- Background: a foot lever on a motorcycle lift pivots between two 3 mm steel plates held by an M8 bolt. The bolt must be fully tight, yet the lever must stay free, so something has to take the clamping force and serve as the pivot pin.
- The gap between the painted plates is 39.84 mm nominal, and 39.46 to 40.18 mm at its limits. The part must slip in every time, and the plates may be drawn in slightly.
- The lever ends in a steel bush, 20 mm outside and 38.4 mm long, whose bore will be drilled to suit this part.
- The nut is tightened to 12 N·m. The lever swings 80° with up to 2.0 kN across the pivot.
- Grease, with some water and grit.
- 2,000 a year.

Length comes first. At 39.4 mm the spacer enters even the tightest gap, 39.46 mm, and at the nominal gap the nut draws each plate in by about 0.2 mm. It still stands 1 mm longer than the lever's bush, which therefore can't be clamped.

An 8.4 mm bore clears the M8 bolt. With a 12 mm outside diameter the wall is 1.8 mm and the end area 58 mm². Tightening to 12 N·m gives roughly 7.5 kN, or 130 MPa, which S235 takes without shortening. The 12 mm size also leaves the surrounding bush a wall of about 4 mm.

It is sawn from thick steel tube, drilled to size and tumbled to take off the burrs. A saw holds the length to about ±0.1 mm, and a piece of 39.5 mm would jam in the tightest gap, so the saw is set to 39.3 mm. That makes 39.4 mm the longest allowed, or 39.42 mm with its zinc, and 39.2 mm the shortest, still 0.8 mm longer than the bush. A thin zinc coat, 8 µm, keeps rust off the running surface and hardly alters the fit, where paint would fill it.

The model, in CadQuery:

```python
"""Spacer."""

import cadquery as cq

SLEEVE_TUBE = (40, 40, 2, 3)  # the square tube with a plate welded to each side, which sets their gap; EN 10305-5
SLEEVE_W = SLEEVE_TUBE[0]
BORE = 8.4  # clears M8, ISO 273 fine
SPACER_D, SPACER_L = 12, SLEEVE_W - 0.6  # slips between the painted plates on an undersize tube too; the nut closes them on it

result = (
    cq.Workplane("XY")
    .circle(SPACER_D / 2)
    .circle(BORE / 2)
    .extrude(SPACER_L / 2, both=True)
)
```
